Where a 72 mm umbilical enters an underwater crawler, an end piece must carry the umbilical's bend restrictor and close a guide channel. Taking the umbilical's axis as datum, the restrictor's flange is 108 mm wide and 100 mm high, with four M8 bolts at 43 mm to each side and 38 mm above and below; it passes on up to 600 N m of bending. Behind the end piece stand a stainless angle, its outer faces 58.8 mm to the rear and 50.8 mm up, and a 9.5 mm cheek whose outer face is 65.5 mm to the front and which reaches 51 mm down. Hose couplings up to 42 mm across must pass through singly. Build 40 a year, for muddy fresh water.

The restrictor's moment decides the thickness. Across the shorter bolt spacing it pulls each of two bolts with 600 / 0.076 / 2 = 3.9 kN, and the threads are in the plate itself. I take 12.7 mm of 304, laser cut, which gives the M8 threads more than their own diameter and welds to angle and cheek.

The outline, 124.3 x 101.8 mm, ends flush with the outer faces of angle and cheek. The hole is 80 mm, 8 mm more than the umbilical, so couplings pass one after another. It leaves about 11 mm of plate above and below.

The bolt holes are tapped M8 once the plate is welded in, so welding can't distort the threads. The two rear corners have a radius of 8 mm.

The model, in CadQuery:

```python
"""Guide end."""

import cadquery as cq

T5 = 4.76
T10 = 9.53
T13 = 12.7
SIDES = (-1, 1)
WALL_Z = 440
WALL_REAR = 10
GUIDE_Y = -100
UMBILICAL_D, UMBILICAL_Y, UMBILICAL_Z = 72, -46, 394  # over its woven sleeve, which is 1.5 thick
GUIDE_END_Z = 343
GUIDE_HOLE = UMBILICAL_D + 8
BOOT_BOLTS = [(a * 38, b * 43) for a in SIDES for b in SIDES]


def make_guide_end():
    """Closes the guide's left end and carries the bend restrictor; the lines pass its hole one coupling at a time.

    Drawn from the crawler's origin, with x forward and y up: the umbilical's axis is at (-46, 394), and the restrictor's flange lies on z = 0.
    """
    rear, front, top = GUIDE_Y - T5, WALL_REAR + T10, WALL_Z + T5
    plate = (
        cq.Workplane("XY", origin=(rear, GUIDE_END_Z, 0))
        .box(front - rear, top - GUIDE_END_Z, T13, centered=False)
        .edges("|Z")
        .edges("<X")
        .fillet(8)
    )
    holes = (
        cq.Workplane("XY", origin=(UMBILICAL_Y, UMBILICAL_Z, 0))
        .circle(GUIDE_HOLE / 2)
        .pushPoints([(y, z) for z, y in BOOT_BOLTS])
        .circle(8 / 2)
        .extrude(T13)
    )
    return plate.cut(holes)


result = make_guide_end()
```
